Each of the two tail blades of a small helicopter turns in pitch on a 5 mm axle. Design the grip that holds the blade and runs on the axle's bearings. The blade pulls outward with 340 N at 7680 rpm.

Distances are from the rotor's axis out along the blade. Ball bearings of 5 × 10 × 4 mm sit at 8 to 12 and at 20.5 to 24.5. A thrust bearing, 5 × 10 × 4, sits at 16 to 20 and takes the pull. A 0.5 mm shim, 6.6 across, passes it on to the outer ball bearing's inner ring. The axle's end screw, with a 7 mm washer, goes in from outside at 24.5.

The blade's root is 5 thick and reaches 7.5 inboard of its bolt, which is at 37.5. The bolt's shoulder is 4 mm thick and 20 long, and also carries a 3.3 mm counterweight on each side of the grip; with its nut and both counterweights the bolt weighs 6.3 g. The pitch link's ball has its centre at 17, 13 mm to the side of the axle, square to the blade bolt; it stands 5 mm off its seat, facing outward, on an M2 screw. Fifty a year.

The bearings need one true axis, so the grip is turned and bored from 7075-T6, then milled for its fork and lug.

The body is 15 mm across. An inner bearing seat of 9.99 mm opens toward the hub. Beyond it a web with a 6 mm hole ends at 16 mm and pushes on the thrust bearing. From there the 9.99 mm bore runs out to the end at 44, so the thrust bearing, the shim, the outer ball bearing, washer and screw go in from outside.

The fork's slot is 5.1 mm wide and starts at 28.5, 1.5 mm clear of the blade's heel. Flats make the fork 13.6 mm across. With two counterweights that is 20.2 mm, just over the bolt's shoulder, so the nut can clamp the stack. The bore thins each cheek to 1.8 mm at the middle, yet some 48 mm² is left beside the bolt. The bolt, nut and counterweights add some 150 N to the blade's 340 N, and 490 N gives 10 MPa.

The lug starts as a 34 mm flange, 4 mm thick, milled away except on one side. Its outer face at 12 mm puts the ball at 17.

The model, in FreeCAD:

```python
"""Tail grip. Along Z; the pitch lug is on +X."""

import FreeCAD as App
import Part
from FreeCAD import Vector
import math

BEARINGS = {"MR105": (5, 10, 4)}  # bore, outside, width
SEATS = {code: (bore, outside - 0.01, width) for code, (bore, outside, width) in BEARINGS.items()}  # a light press; every outer ring is also set with retaining compound
BALL_FOOT = 5
TAIL_BALL = (17, 13)
TAIL_BOLT_R = 37.5
TAIL_ROOT_T = 5
TAIL_BOLT = 4
TAIL_GRIP_D = 15
TAIL_GRIP_FLAT = 6.8
TAIL_LUG_T = 4
TAIL_FORK_GAP, TAIL_FORK_L, TAIL_FORK_R = TAIL_ROOT_T + 0.1, 15.5, 1
Y = Vector(0, 1, 0)
Z = Vector(0, 0, 1)


def rounded(points, z):
    """A face at height z through rounded corners (x, y, radius)."""
    corners, edges = [], []
    for before, here, after in zip(points[-1:] + points[:-1], points, points[1:] + points[:1]):
        p, r = Vector(here[0], here[1], z), here[2]
        a = (Vector(before[0], before[1], z) - p).normalize()
        b = (Vector(after[0], after[1], z) - p).normalize()
        half = a.getAngle(b) / 2
        run = r / math.tan(half)
        middle = p + (a + b).normalize() * (r / math.sin(half) - r)
        corners.append((p + a * run, middle, p + b * run))
    for corner, following in zip(corners, corners[1:] + corners[:1]):
        edges.append(Part.Arc(*corner).toShape())
        edges.append(Part.makeLine(corner[-1], following[0]))
    return Part.Face(Part.Wire(edges))


def turned(section):
    """Revolves a section of (radius, z) points about Z."""
    points = [Vector(r, 0, z) for r, z in section]
    face = Part.Face(Part.makePolygon(points + points[:1]))
    return face.revolve(Vector(0, 0, 0), Z, 360)


start, web, end = 8, 16, TAIL_BOLT_R + 6.5
lug = TAIL_BALL[0] - BALL_FOOT
d, flat, edge = TAIL_GRIP_D, TAIL_GRIP_FLAT, 0.3
shaft, outside, width = SEATS["MR105"]
seat_r = outside / 2

barrel = turned([(0, start), (d / 2, start), (d / 2, end - 0.45 * d), (0.84 * d / 2, end), (0, end)])

# the flange is cut back to one lug
flange = rounded([
    (-7.7, -7.7, 7.6),
    (2, -7.7, 7.6),
    (TAIL_BALL[1] + 3, -2.8, 2.4),
    (TAIL_BALL[1] + 3, 2.8, 2.4),
    (2, 7.7, 7.6),
    (-7.7, 7.7, 7.6),
], start).extrude(Vector(0, 0, lug - start))
body = barrel.fuse(flange).removeSplitter()

# a bearing seat at each side of the web, with the mouths broken
bore = turned([
    (0, start),
    (seat_r + edge, start),
    (seat_r, start + edge),
    (seat_r, start + width),
    (seat_r - 1.5, start + width),
    (seat_r - 1.5, start + width + 0.5),
    ((shaft + 1) / 2, start + width + 0.5),
    ((shaft + 1) / 2, web),
    (seat_r, web),
    (seat_r, end - edge),
    (seat_r + edge, end),
    (0, end),
])
body = body.cut(bore)

# the fork's slot runs along X, the blade bolt along Y
fork = end - TAIL_FORK_L
slot = Part.makeBox(2 * d, TAIL_FORK_GAP, TAIL_FORK_L + 1, Vector(-d, -TAIL_FORK_GAP / 2, fork))
roots = [e for e in slot.Edges if abs(e.CenterOfMass.z - fork) < 1e-6 and abs(e.CenterOfMass.x) < 1e-6]
body = body.cut(slot.makeFillet(TAIL_FORK_R, roots))
for y in (flat, -d):
    body = body.cut(Part.makeBox(2 * d, d - flat, TAIL_FORK_L + 1, Vector(-d, y, fork)))
body = body.cut(Part.makeCylinder((TAIL_BOLT + 0.02) / 2, 2 * d, Vector(0, -d, TAIL_BOLT_R), Y))

# the pitch ball's thread, through the lug
body = body.cut(Part.makeCylinder(2 / 2, TAIL_LUG_T, Vector(TAIL_BALL[1], 0, start), Z))

result = body.removeSplitter()
Part.show(result)
```
